- Thin-walled square tubes on a sewer carriage need strong M8 threads for the screws that lock their sliding arms.
- Tube: stainless, wall 2 mm, with a hole of 11. The bush is welded on from outside.
- Some places take a hexagon bolt, M8 × 10. When it is tight, the underside of its head stands 7 mm over the tube, and it must not touch the bush.
- Others take a set screw with a jam nut, 13 mm across flats, which is tightened to 8 N m against the bush.
- The locks are worked often, with grit about. Their screws are A2 stainless.
- 360 a year, one pattern for all places.

A 2 mm wall holds fewer than two turns of M8. The bush adds a flange 6 mm high, so the thread is 8 mm long, a full diameter, with more than six turns. The head of an M8 × 10 bolt comes down to 7 mm and so stays 1 mm off the bush. For the bolt's thread that 1 mm is too little: an M8 screw threaded to the head may lack full thread over the last 4 mm, and up to 3 mm of that would jam in the bush before the arm is clamped. A flange low enough for it would be 3 mm high and leave only four turns, for locks that are worked often in grit. So the flange keeps its 6 mm, and the bolts' designer is asked for M8 × 16 in place of M8 × 10. Their heads stand 13 mm over the tube, 7 mm off the bush, and any incomplete thread ends at least 3 mm above it.

The flange is 14 mm across. That carries the 13 mm jam nut, leaves 3 mm round the thread and gives the weld an edge outside the hole. Below it a spigot of 10.9 × 2 centres the bush in the 11 mm hole and ends flush with the inside of the wall, so that the arm slides past.

It is turned from 304 bar, which welds to the stainless tube, and tapped right through. Stainless screws gall in a stainless thread, and grit makes it worse, so they go in with anti-seize paste, renewed whenever they are taken out and cleaned.

The model, in OpenSCAD, has the bush alone:

```openscad
// Lock bush.

$fn = 96;

M8 = [8, 1.25, 6.8];
WELD_BUSH_D = 14;
WELD_BUSH_SPIGOT = [10.9, 2];
LOCK_BUSH_T = 6;

eps = 0.01;

flange = LOCK_BUSH_T;

spigot_d = WELD_BUSH_SPIGOT[0];
spigot_l = WELD_BUSH_SPIGOT[1];

module bush() {
    difference() {
        union() {
            translate([0, 0, -spigot_l])
                cylinder(d = spigot_d, h = spigot_l + flange / 2);
            cylinder(d = WELD_BUSH_D, h = flange);
        }
        // tapped right through; the screws go in with anti-seize paste
        translate([0, 0, -spigot_l - eps])
            cylinder(d = M8[0], h = spigot_l + flange + 2 * eps);
    }
}

bush();
```
